Four motors, two boards, a cover and the cell of a 43 g ducted quadcopter all mount on this part; 20,000 are needed a year. With x left, y aft and z up from the ground, the motors stand at x, y ±26.5 mm, z 4.3, each on three M1.4 screws on a 6.6 mm circle, one opposite the leads, which leave inward, 25° off y, and turn 40 mm propellers, their blades at z 12.8 to 16.3, with 0.4 N thrust. Boards and cover stack 18.4 mm out along x and y (3 mm bushes from z 8.7, a 30.5 mm square board turned 45° at z 15.1, the cover's feet at z 16.1, with 3 mm sockets 0.9 mm deep), while the 16 x 6.1 x 58 mm cell slides in from the rear, top at z 7.4, nose at y -26, held against 6.2 N; the 6.4 x 3.6 mm connector on the lower board's battery leads drops through behind the rear post, and rims take 20 N knocks.

I mould it in polypropylene, which is light and bends in a crash. The ducts open from 43.2 to 44.5 mm, about 2 mm clear of the blade tips, with walls of 0.8 to 1.3 mm. Toward the centre their rims sink to about z 12.5, because the turned board overhangs them.

Four 1.9 mm struts carry each 9.8 mm motor pad. Four tapered 3 mm posts pass through the bushes and the board, with 1.1 mm pilot holes for 1.4 mm thread-forming screws.

Two arched straps reach 0.5 mm into the cell's space and grip it with an estimated 7 N; a plate at the front stops it. The straps and the bars above the cell don't overlap in plan, so the bay draws without slides. The rear web has no fork, which leaves the window for the connector.

I expect a 20 N knock to yield a rim locally. Thicker ducts would cost mass.

The model, in CadQuery:

```python
"""Frame."""

import math
import cadquery as cq

ARM = 26.5  # rotor axes from the centre, along x and y
STACK_PATTERN = 26  # whoop board standard, turned 45 degrees
POST_R = STACK_PATTERN / math.sqrt(2)
ROTORS = {  # side in x, side in y, sense seen from above (1: anticlockwise), where a blade stands
    "front right": (-1, -1, -1, 112),
    "front left": (1, -1, 1, 83),
    "rear left": (1, 1, -1, 124),
    "rear right": (-1, 1, 1, 75),
}
DRAFT = 0.7
SHUT_OFF = 3  # draft where steel shuts on steel
DUCT_BORE, DUCT_MOUTH, DUCT_OUT, DUCT_EDGE = 43.2, 44.5, 46.3, 0.8  # throat, flared top, outside, wall at the lower edge
DUCT_LOW, DUCT_BELT, DUCT_TOP, RIM_ROUND = 10, 12.6, 16.5, 0.3  # the duct is widest at its belt
RIM_DIP = [(14, 12.4), (21, 13.4), (26.5, 15.3), (33, DUCT_TOP + 0.1)]  # the rims sink toward the boards: radius, height
SLOT_W, SLOT_H, CRADLE_WALL, CRADLE_SIDE = 16.3, 6.5, 0.9, 0.8  # 1S stick cell bay, with room for a swollen cell
DECK = CRADLE_WALL + SLOT_H  # underside of the frame's middle
DECK_R, SKIRT_R = 21.2, 28
STRAP_Y, STRAP_W, BAR_Y, BAR_W, RAIL_L = 8.4, 7, 3.2, 2, 27
STRAP_T, STRAP_PRELOAD, STRAP_RAMP, STRAP_ROOT = 1.2, 0.5, 25, 0.4  # the straps arch into the bay, and the cell bends them flat by so much
GUIDE_LOW, MOUTH_L, MOUTH_FLARE = 4.6, 1.2, 0.4  # side guides between the straps; the bay's flared mouth
NOSE_W, NOSE_T, NOSE_LOW, NOSE_GUSSET = 9.2, 1, 3.6, 2.6  # the cell's stop under the front web
PAD_Z, PAD_T, PAD_D, PAD_RELIEF = 2.9, 1.4, 9.8, 3.4
STRUT_W, STRUT_T, STRUT_FOOT, STRUT_SAG = 1.9, 1.5, 5.5, 0.9
BLEND_T, PAD_BLEND, DUCT_BLEND = 1.1, 3, 1.6  # the struts flare into pad and duct
WEB_W, WEB_COVE = 1.4, 4.2
RIB, FORK_AT, FORK_ANGLE, FORK_L, FORK_TOP = 0.9, 23.8, 36, 6, 13
SEAT_D, SEAT_FLATS, SEAT_T, SEAT_TIE, REAR_TIE = 4.8, 3.8, 1.3, 1.8, 2.8
POST_D, POST_PILOT, PILOT_DEPTH, POST_LEAD = 3, 1.1, 5.2, 0.25
BOSS_AT, BOSS_D, BOSS_HOLE, BOSS_TOP = 27.8, 3.6, 1.2, 16.2
SEAT_Z = DECK + SEAT_T
DAMPER_FOOT = 1.6
DAMPER_HEAD = 1.4
BOARD_T = 1.0
FC_Z = SEAT_Z + DAMPER_FOOT
SPACER_H = 2.4
SPACER_Z = FC_Z + BOARD_T + DAMPER_HEAD
VTX_Z = SPACER_Z + SPACER_H
VTX_TOP = VTX_Z + BOARD_T
POST_TOP = VTX_TOP + 0.9  # the posts pass through both boards and enter the canopy's feet
MOTOR_Z = PAD_Z + PAD_T
MOTOR_PCD = 6.6
SCREW_D = 1.4
SCREW_HOLE = 1.6
LEAD_TURN = 25  # the leads leave beside the strut that points to the side web
CELL_SIZE = (16, 53, 6.1)
DUCT_R = DUCT_BORE / 2
lean = lambda height, angle=DRAFT: height * math.tan(math.radians(angle))


def lead_angle(sx, sy):
    """The way in which a motor's leads leave it."""
    return -sy * 90 - sx * sy * LEAD_TURN


def motor_place(sx, sy):
    return cq.Location((sx * ARM, sy * ARM, MOTOR_Z), (0, 0, 1), lead_angle(sx, sy))


def duct_outside(z):
    return DUCT_OUT / 2 - lean(z - DUCT_LOW)


def strut_line(rise=0.0):
    """Three points, as radius and height, of the arc on which the struts climb from a pad to its duct."""
    return [(STRUT_FOOT, PAD_Z + rise), ((STRUT_FOOT + DUCT_R) / 2, (PAD_Z + DUCT_LOW) / 2 - STRUT_SAG + rise), (DUCT_R + 0.2, DUCT_LOW + rise)]


def frame_underside(reach=80, floor=-12):
    """All that lies under the frame: a deck in the middle, a step up to the ducts, and a bowl under each set of struts."""
    under = (
        cq.Workplane("XZ")
        .polyline([(0, floor), (reach, floor), (reach, DUCT_BELT), (SKIRT_R, DUCT_BELT), (DECK_R, DECK), (0, DECK)])
        .close()
        .revolve(360, (0, 0, 0), (0, 1, 0))
    )
    foot, middle, end = strut_line()
    bowl = (
        cq.Workplane("XZ")
        .moveTo(*foot)
        .threePointArc(middle, end)
        .lineTo(DUCT_R + DUCT_EDGE, DUCT_LOW)
        .radiusArc((duct_outside(DUCT_BELT), DUCT_BELT + 0.2), -12)
        .lineTo(0, DUCT_BELT + 0.2)
        .lineTo(0, PAD_Z)
        .close()
        .revolve(360, (0, 0, 0), (0, 1, 0))
        .rotate((0, 0, 0), (0, 0, 1), 45)
        .val()
    )
    return under.cut(cq.Workplane("XY").rarray(2 * ARM, 2 * ARM, 2, 2).eachpoint(lambda place: bowl.moved(place)))


def duct():
    """One duct with its struts and motor pad, deeper than it stays."""
    start = DECK - 1

    arc = cq.Edge.makeThreePointArc(*[cq.Vector(r, 0, z) for r, z in strut_line(STRUT_T)])
    bend = arc.radius()
    section = cq.Sketch().push([(0, -(STRUT_T + 1) / 2)]).rect(STRUT_W, STRUT_T + 1).reset().vertices(">Y").fillet(0.7)
    foot = cq.Plane(arc.startPoint(), (0, -1, 0), arc.tangentAt(0) * -1)
    strut = (
        cq.Workplane(foot)
        .placeSketch(section)
        .revolve(math.degrees(arc.Length() / bend) + 1, (0, bend, 0), (1, bend, 0))
        .union(cq.Workplane(foot).placeSketch(section).extrude(2))
        .intersect(cq.Workplane("XY").circle(DUCT_R + 0.6).extrude(DUCT_TOP, both=True))
        .val()
    )

    corners = lambda r: lambda e: (
        abs(math.hypot(e.Center().x, e.Center().y) - r) < 0.01 and abs(abs(e.Center().x) - abs(e.Center().y)) < STRUT_W
    )
    low, middle, high = strut_line(BLEND_T)
    envelope = (
        cq.Workplane("XZ")
        .moveTo(*low)
        .threePointArc(middle, high)
        .lineTo(DUCT_R + 0.4, high[1])
        .lineTo(DUCT_R + 0.4, DUCT_LOW - 1)
        .lineTo(STRUT_FOOT + 4, PAD_Z - 1)
        .lineTo(0, PAD_Z - 1)
        .lineTo(0, low[1])
        .close()
        .revolve(360, (0, 0, 0), (0, 1, 0))
    )
    blends = (
        cq.Workplane("XY", origin=(0, 0, PAD_Z - 1))
        .circle(DUCT_R + 0.5)
        .circle(DUCT_R + 0.15)
        .extrude(DUCT_TOP)
        .pushPoints([(0, 0)])
        .circle(PAD_D / 2 - 0.05)
        .extrude(DUCT_TOP)
        .polarArray(0, 45, 90, 2)
        .box(2 * DUCT_R + 0.6, STRUT_W - 0.3, DUCT_TOP, centered=(True, True, False))
        .edges("|Z")
        .filter(corners(PAD_D / 2 - 0.05))
        .fillet(PAD_BLEND)
        .edges("|Z")
        .filter(corners(DUCT_R + 0.15))
        .fillet(DUCT_BLEND)
        .intersect(envelope)
    )

    wall = (
        cq.Workplane("XZ")
        .moveTo(DUCT_R, DUCT_LOW - 0.5)
        .radiusArc((DUCT_MOUTH / 2, DUCT_TOP), 90)
        .lineTo(duct_outside(DUCT_TOP), DUCT_TOP)
        .lineTo(duct_outside(start), start)
        .lineTo(DUCT_R - lean(DUCT_LOW - start), start)
        .close()
    )
    rounded = wall.val().fillet2D(RIM_ROUND, wall.vertices(">Z").vals())
    return (
        cq.Workplane("XZ")
        .add(rounded)
        .toPending()
        .revolve(360, (0, 0, 0), (0, 1, 0))
        .union(cq.Workplane("XY").polarArray(0, 45, 360, 4).eachpoint(lambda place: strut.moved(place)))
        .union(blends)
        .union(cq.Workplane("XY", origin=(0, 0, PAD_Z - 1)).circle(PAD_D / 2).extrude(PAD_T + 1))
        .cut(cq.Solid.makeCone(PAD_D / 2 - 0.2, PAD_D / 2 + 0.8, 1, cq.Vector(0, 0, MOTOR_Z)))  # flat seat for the motor
    )


def bridge(forked=True):
    """What joins two ducts, on the +x axis: the web, a fork behind it, and a board seat with its ties. Without the fork, the battery plug drops through."""
    start, half = DECK - 1, ARM - DUCT_MOUTH / 2 - 0.05
    cove_at = WEB_COVE + WEB_W / 2
    web = cq.Sketch().rect(2 * WEB_COVE, 2 * half).push([(-cove_at, 0), (cove_at, 0)]).circle(WEB_COVE, mode="s").reset().clean()
    seat = cq.Sketch().circle(SEAT_D / 2).rect(SEAT_FLATS, SEAT_D + 1, mode="i")
    part = (
        cq.Workplane("XY", origin=(ARM, 0, start))
        .placeSketch(web)
        .extrude(DUCT_TOP - start, taper=DRAFT)
        .union(cq.Workplane("XY", origin=(POST_R, 0, start)).placeSketch(seat).extrude(SEAT_Z - start, taper=DRAFT))
        .union(
            cq.Workplane("XY", origin=(POST_R, 0, start))
            .rect(SEAT_TIE if forked else REAR_TIE, 10.9 if forked else 11)
            .extrude(DECK + CRADLE_WALL - start, taper=DRAFT)
        )
    )
    if forked:
        fork = cq.Sketch()
        for turn, length in ((0, ARM - FORK_AT), (90 + FORK_ANGLE, FORK_L), (-90 - FORK_ANGLE, FORK_L)):
            place = cq.Location((0, 0, 0), (0, 0, 1), turn) * cq.Location((length / 2, 0, 0))
            fork = fork.push([place]).rect(length, RIB).reset()
        part = part.union(
            cq.Workplane("XY", origin=(FORK_AT, 0, start)).placeSketch(fork.clean()).extrude(FORK_TOP - start, taper=DRAFT)
        ).union(
            cq.Workplane("XZ")
            .polyline([(POST_R, start), (FORK_AT, start), (FORK_AT, SEAT_Z + 2.1), (DECK_R, SEAT_Z), (POST_R, SEAT_Z)])
            .close()
            .extrude(RIB / 2, both=True)
        )
    return part


def frame_top():
    """The frame as seen from above, before its underside is cut."""
    start = DECK - 1
    ring = duct().rotate((0, 0, 0), (0, 0, 1), 45).val()
    top = cq.Workplane("XY").rarray(2 * ARM, 2 * ARM, 2, 2).eachpoint(lambda place: ring.moved(place)).combine()
    for turn in (0, 90, 180, 270):
        top = top.union(bridge(forked=turn != 90).rotate((0, 0, 0), (0, 0, 1), turn))
    dip = (
        cq.Workplane("XZ")
        .spline(RIM_DIP, tangents=[(1, 0), (1, 0.05)])
        .lineTo(RIM_DIP[-1][0], DUCT_TOP + 1)
        .lineTo(0, DUCT_TOP + 1)
        .lineTo(0, RIM_DIP[0][1])
        .close()
        .revolve(360, (0, 0, 0), (0, 1, 0))
    )
    top = top.cut(dip)

    # holder for an upright aerial, on the right web only
    boss_foot, boss_h = cq.Vector(-BOSS_AT, 0, start), BOSS_TOP - start
    top = top.union(cq.Solid.makeCone(BOSS_D / 2, BOSS_D / 2 - lean(boss_h), boss_h, boss_foot))
    top = top.cut(cq.Solid.makeCone(BOSS_HOLE / 2 - lean(boss_h), BOSS_HOLE / 2, boss_h, boss_foot))

    # rails of the cradle
    top = top.union(
        cq.Workplane("XY", origin=(0, 0, start))
        .rarray(SLOT_W + CRADLE_SIDE, 1, 2, 1)
        .rect(CRADLE_SIDE, RAIL_L)
        .extrude(SEAT_Z - start)
    )
    # bars over the cell
    top = top.union(
        cq.Workplane("XY", origin=(0, 0, start))
        .rarray(1, 2 * BAR_Y, 1, 2)
        .rect(SLOT_W, BAR_W)
        .extrude(DECK + CRADLE_WALL - start)
    )

    tip, pilot, slope = POST_D / 2 - lean(POST_TOP - SEAT_Z, 0.55), POST_PILOT / 2, lean(PILOT_DEPTH, 0.3)
    post = (
        cq.Workplane("XZ")
        .polyline([
            (0, SEAT_Z), (POST_D / 2, SEAT_Z), (tip, POST_TOP - 2 * POST_LEAD), (tip - POST_LEAD, POST_TOP), (SCREW_D / 2, POST_TOP),
            (pilot + slope, POST_TOP - POST_LEAD), (pilot - slope, POST_TOP - PILOT_DEPTH), (0, POST_TOP - PILOT_DEPTH),
        ])
        .close()
        .revolve(360, (0, 0, 0), (0, 1, 0))
        .val()
    )
    top = top.union(cq.Workplane("XY").polarArray(POST_R, 0, 360, 4).eachpoint(lambda place: post.moved(place)))

    for sx, sy, *_ in ROTORS.values():
        top = top.cut(
            cq.Workplane(cq.Plane(motor_place(sx, sy)))
            .circle(PAD_RELIEF / 2)
            .polarArray(MOTOR_PCD / 2, 60, 360, 3)
            .circle(SCREW_HOLE / 2)
            .extrude(-3 * PAD_T)
        )
    return top


def cradle():
    """What hangs under the deck: two sprung straps with their legs, the guides between them, the flared mouth and the cell's stop."""
    flare, bay, out = lean(DECK, SHUT_OFF), SLOT_W / 2, SLOT_W / 2 + CRADLE_SIDE
    floor, crown, rear = bay - lean(SLOT_H), DECK - CELL_SIZE[2] + STRAP_PRELOAD, STRAP_Y + STRAP_W / 2
    part = cq.Workplane("XY")
    for y in (-STRAP_Y, STRAP_Y):
        part = part.union(
            cq.Workplane("XY", origin=(0, y, 0))
            .rect(2 * (out - lean(DECK)), STRAP_W)
            .workplane(offset=DECK)
            .rect(2 * out, STRAP_W + 2 * flare)
            .loft()
        )
    belly = (
        cq.Workplane("XZ")
        .moveTo(-floor, 0)
        .threePointArc((0, crown - STRAP_T), (floor, 0))
        .close()
        .extrude(ARM, both=True)
    )
    slot = (
        cq.Workplane("XZ")
        .moveTo(-floor, CRADLE_WALL)
        .threePointArc((0, crown), (floor, CRADLE_WALL))
        .lineTo(bay, DECK)
        .lineTo(-bay, DECK)
        .close()
        .extrude(ARM, both=True)
        .edges("|Y")
        .edges("<Z")
        .fillet(STRAP_ROOT)
    )
    part = part.cut(belly).cut(slot)
    for y in (-STRAP_Y, STRAP_Y):  # a ramp leads the cell onto each crown
        ramp = cq.Location((0, y + STRAP_W / 2, crown - STRAP_PRELOAD - 0.05), (1, 0, 0), -STRAP_RAMP)
        part = part.cut(cq.Workplane(cq.Plane(ramp)).box(2 * floor - 1, 4, 1, centered=(True, True, False)))

    slope = lean(DECK - GUIDE_LOW)
    guide = (
        cq.Workplane("XZ")
        .polyline([(bay + slope, GUIDE_LOW), (out - slope, GUIDE_LOW), (out, DECK), (bay, DECK)])
        .close()
        .extrude(STRAP_Y - STRAP_W / 2 + 0.1, both=True)
    )
    mouth_end = rear + MOUTH_L + flare
    corners = lambda slope: [(bay, rear), (out - slope, rear), (out - slope, mouth_end), (bay + MOUTH_FLARE, mouth_end)]
    mouth = (
        cq.Workplane("XY", origin=(0, 0, CRADLE_WALL))
        .polyline(corners(lean(SLOT_H)))
        .close()
        .workplane(offset=SLOT_H)
        .polyline(corners(0))
        .close()
        .loft()
    )
    gusset = (
        cq.Workplane("YZ", origin=((NOSE_W - CRADLE_SIDE - 0.2) / 2, 0, 0))
        .polyline([(-ARM, NOSE_LOW + 0.5), (-ARM, DUCT_BELT), (-ARM - NOSE_GUSSET, DUCT_BELT), (-ARM - NOSE_GUSSET, DUCT_LOW - 0.5)])
        .close()
        .extrude(CRADLE_SIDE / 2, both=True)
    )
    nose_h = DUCT_BELT + 0.4 - NOSE_LOW
    nose = (
        cq.Workplane("XY", origin=(0, -ARM, DUCT_BELT + 0.4))
        .rect(NOSE_W, NOSE_T + 0.1)
        .workplane(offset=-nose_h)
        .rect(NOSE_W - 2 * lean(nose_h, 0.5), NOSE_T + 0.1 - 2 * lean(nose_h, 0.5))
        .loft()
    )
    for piece in (guide, mouth, gusset):
        part = part.union(piece).union(piece.mirror("YZ"))
    return part.union(nose)


result = frame_top().cut(frame_underside()).union(cradle())
```
